An electrician reverses an actuator's action with a screwdriver from outside, by turning a trimmer on the circuit board through 90°; this dial joins the two, shows the setting, and must stay in place and keep out splashes (IP54, 0 to 50 °C). Heights count from the top of the trimmer's rotor, which has a slot 3 x 1.1 mm and 3 mm deep. The housing's lid has its outer face at 8.9 mm, a hole of 10.3 mm through its top 2 mm, and below that a 12.5 mm bore for an O-ring of 10 x 1.5 mm; from 2.9 to 4.6 mm a stop gap reaches 8.5 mm out from the axis, its two walls square to each other and 1.5 mm outside the quarter turn. We build 50,000 actuators a year, with one dial each.

A blade of 2.8 x 1 mm reaches 2.5 mm into the trimmer's slot, and the dial's top lies flush with the lid. There an arrow, sunk 1 mm, serves as both screwdriver slot and pointer.

A lug 3 mm wide swings in the lid's gap and meets a wall at each end of the 90°. The screwdriver's torque then ends in the lid and not in the trimmer's own stops.

The 10 mm neck squeezes the O-ring from 1.5 to 1.25 mm in its bore. Below it a 12.2 mm flange is too wide for the lid's hole, and the lug meets the lid after 0.2 mm of lift, so the dial cannot come out and the blade stays in its slot.

I mould it in acetal, which turns easily against the ring. The neck is hollow round a central post, with a wall of 1.5 mm, because a solid 10 mm plug would sink as it cools.

The model, in CadQuery:

```python
"""Dial."""

from math import radians, tan
import cadquery as cq

TOP = 150
DIAL_LUG = 1.5
BOARD_Z = 135
BOARD_T = 1.6
BOARD_TOP = BOARD_Z + BOARD_T
TRIMMER_HEIGHT = 4.5


def turned(profile):
    """A closed profile of (diameter, z), revolved about the Z axis."""
    corners = [(d / 2, z) for d, z in profile]
    return cq.Workplane("XZ").polyline(corners).close().revolve(360, (0, 0), (0, 1))


height = TOP - BOARD_TOP - TRIMMER_HEIGHT

body = turned([(0, 0), (3.4, 0), (3.6, height - 5.7), (12.2, height - 5.7), (12.2, height - 4.1), (10, height - 4.1), (10, height - 2), (9.9, height), (0, height)])
groove = turned([(3.6, height - 2.2), (3.6, height - 5.7), (7, height - 5.7), (6.8, height - 2.2)])
post = turned([(0, 0), (3.4, 0), (3.4 + 2 * (height - 2) * tan(radians(1)), height - 2), (0, height - 2)])

# stop lug
lug = (
    cq.Workplane("XY", origin=(0, 0, height - 5.7))
    .moveTo((5 + 7.6) / 2, 0)
    .rect(7.6 - 5, 2 * DIAL_LUG)
    .extrude(1.2)
)

# blade for the trimmer's slot
blade = cq.Workplane("XY").rect(2.8, 1).extrude(-2.5)

# screwdriver slot
slot = (
    cq.Workplane("XY", origin=(0, 0, height))
    .polyline([(-3.8, -0.5), (1.2, -0.5), (1.2, -1.5), (4, 0), (1.2, 1.5), (1.2, 0.5), (-3.8, 0.5)])
    .close()
    .extrude(-1)
)

result = body.cut(groove).union(post).union(lug).union(blade).cut(slot)
```
